This is the floor of a small quadcopter's body; 1,000 a year, as light as possible. Positions are in mm from the craft's midpoint, x to the left, y to the rear, the same on both sides. M2 screws come up from below at (21.6, -38.5), (4.5, -33), (22.2, -5.8) and (4.5, -22) for the arms, (10, -37) and (10, -17) for the circuit boards, (12.75, 2.75) and (12.75, 28.25) for a video unit that needs air from below, (12.6, -50.4) and (10.2, 37.8) for posts, and (12.6, -70.7) and (12.6, -74.7) for the nose. The nose's two sides also reach down to the floor's underside ahead of y = -77.3, from x = 10.6 to 14.6, and need that space free. A screw with a 3.5 mm head at (12.6, -5) holds a part above and must pass through. The arms are 7 mm wide and leave 16° forward and 52° rearward of square. A hard landing puts 60 N on an arm at its motor, 75 mm outside the outer screw on a rear arm and 54.5 mm on a front one; the inner screw is 24 mm further in at the rear and 18 mm at the front. Screw heads are 3.5 mm.

The rear arm's leverage sets the local load: 60 × 99 / 24 = 248 N in the outer screw, against 60 × 72.5 / 18 = 242 N at the front. Its 3.5 mm head round a 2.2 mm hole has 5.8 mm² to press on, so the plate sees 43 MPa. Phenolic laminate bears that at half the density of aluminium, and 1.5 mm is enough to seat the heads. Bending round the holes is still to be tested.

The plate is routed flat in one setup, with every feature cut straight through. Its edge follows the load: an ear runs out along each arm and ends 3.2 mm past the outer screw, while the body narrows to 25 mm beside the video unit. Two slots, 22 × 5 mm, let air up to that unit. The 4 mm holes at (±12.6, -5) pass the 3.5 mm screw heads and their key. All other screw holes are 2.2 mm, which gives M2 screws 0.2 mm of play to line up a dozen neighbours.

The part in FreeCAD (millimetres):

```python
"""Base plate."""

import math

import FreeCAD as App
import Part
from FreeCAD import Vector

PLATE_T = 1.5
M2_CLEAR = 2.2
MOTOR_AT = {"front": (74, -53.5), "rear": (68.5, 53.5)}
SWEEP = {"front": -16, "rear": 52}
ROOT_SCREW = {"front": 54.5, "rear": 75.2}  # from the motor, along the arm
INNER_SCREW = {"front": (4.5, -33), "rear": (4.5, -22)}  # x, y; here their nuts, above the arms, clear the parts under the lower circuit board
ARM_ROOT_W = 7
WAIST_X = 15.3
RAIL_X = 12.6
POST_AT = {"front": (RAIL_X, -50.4), "middle": (RAIL_X, -5), "rear": (10.2, 37.8)}
ACCESS_D = 4
SLOT_R = 0.8
NOSE_FOOT_SCREW_Y = (-70.7, -74.7)
STACK_Y = -27
STACK_HOLES = 20
VTX_Y = 15.5
VTX_HOLES = 25.5


def outline(corners):
    """A face through corners (x, y, radius)."""
    points = [Vector(c[0], c[1], 0) for c in corners]
    arcs = []
    for i, point in enumerate(points):
        radius = corners[i][2]
        to_last = (points[i - 1] - point).normalize()
        to_next = (points[(i + 1) % len(points)] - point).normalize()
        inward = (to_last + to_next).normalize()
        half_angle = to_last.getAngle(to_next) / 2
        reach = radius / math.tan(half_angle)
        middle = point + inward * (radius / math.sin(half_angle) - radius)
        arcs.append((point + to_last * reach, middle, point + to_next * reach))
    edges = []
    for i, arc in enumerate(arcs):
        edges.append(Part.Arc(*arc).toShape())
        edges.append(Part.LineSegment(arc[2], arcs[(i + 1) % len(arcs)][0]).toShape())
    return Part.Face(Part.Wire(edges))


def slot(x, y, length, width):
    """A face with round ends, along y."""
    r = width / 2
    h = length / 2 - r
    return Part.Face(Part.Wire([
        Part.LineSegment(Vector(x + r, y - h, 0), Vector(x + r, y + h, 0)).toShape(),
        Part.Arc(Vector(x + r, y + h, 0), Vector(x, y + h + r, 0), Vector(x - r, y + h, 0)).toShape(),
        Part.LineSegment(Vector(x - r, y + h, 0), Vector(x - r, y - h, 0)).toShape(),
        Part.Arc(Vector(x - r, y - h, 0), Vector(x, y - h - r, 0), Vector(x + r, y - h, 0)).toShape(),
    ]))


def flipped(points):
    return [(-p[0], *p[1:]) for p in points]


def both(points):
    """Points of the left half, then those of the right: holes, or the corners of a whole outline."""
    return [*points, *flipped(points)[::-1]]


def square(side, y):
    return [(i * side / 2, y + j * side / 2) for i in (1, -1) for j in (1, -1)]


def on_arm(end, back, side=0, *radius):
    """The point of a left arm that lies so far back from its motor, and so far to the side."""
    turn = App.Rotation(Vector(0, 0, 1), SWEEP[end])
    point = Vector(*MOTOR_AT[end], 0) + turn.multVec(Vector(-back, side, 0))
    return (point.x, point.y, *radius)


ROOT_HOLES = both([p for end in MOTOR_AT for p in (on_arm(end, ROOT_SCREW[end]), INNER_SCREW[end])])
STACK_AT = square(STACK_HOLES, STACK_Y)
VTX_AT = square(VTX_HOLES, VTX_Y)
EAR = {end: ROOT_SCREW[end] - 3.2 for end in MOTOR_AT}  # where this plate ends on each arm, from the motor

half = ARM_ROOT_W / 2
edge = [(7, -81.5, 1), (10.3, -79.4, 0.5), (10.3, -77.1, SLOT_R), (14.8, -77.1, 1), (14.8, -68, 2), (13, -65, 3), (13, -55, 3), (15.2, -52.5, 2),
        (15.2, -41, 1), on_arm("front", EAR["front"], -half, 1), on_arm("front", EAR["front"], half, 1), (WAIST_X, -33, 1.5), (WAIST_X, -20.4, 2),
        on_arm("rear", EAR["rear"], -half, 1), on_arm("rear", EAR["rear"], half, 1), (18, -5.5, SLOT_R), (15.3, -2, 2), (15.3, 5, 2), (12.5, 8.5, 2),
        (12.5, 22.5, 2), (15.3, 26, 2), (15.3, 30.5, 2), (13, 34, 2), (13, 40.6, 2.5), (8, 40.6, 1), (6.5, 39, 1)]
chin = [(1.6, -77.8, SLOT_R), (5.6, -76, SLOT_R), (5.6, -69.5, SLOT_R), (1.6, -72, SLOT_R)]

up = Vector(0, 0, PLATE_T)
plate = outline(both(edge)).extrude(up)

cuts = []
for x, y in [*ROOT_HOLES, *STACK_AT, *VTX_AT, *both([POST_AT["front"], POST_AT["rear"], *[(RAIL_X, y) for y in NOSE_FOOT_SCREW_Y]])]:
    cuts.append(Part.makeCylinder(M2_CLEAR / 2, PLATE_T, Vector(x, y, 0)))
for x, y in both([POST_AT["middle"]]):
    cuts.append(Part.makeCylinder(ACCESS_D / 2, PLATE_T, Vector(x, y, 0)))  # for the key and the screws under the middle standoffs
for vent in (chin, flipped(chin)):
    cuts.append(outline(vent).extrude(up))
for x, y in both([(4.5, VTX_Y)]):
    cuts.append(slot(x, y, 22, 5).extrude(up))  # air for the video unit

result = plate.cut(cuts)
Part.show(result)
```
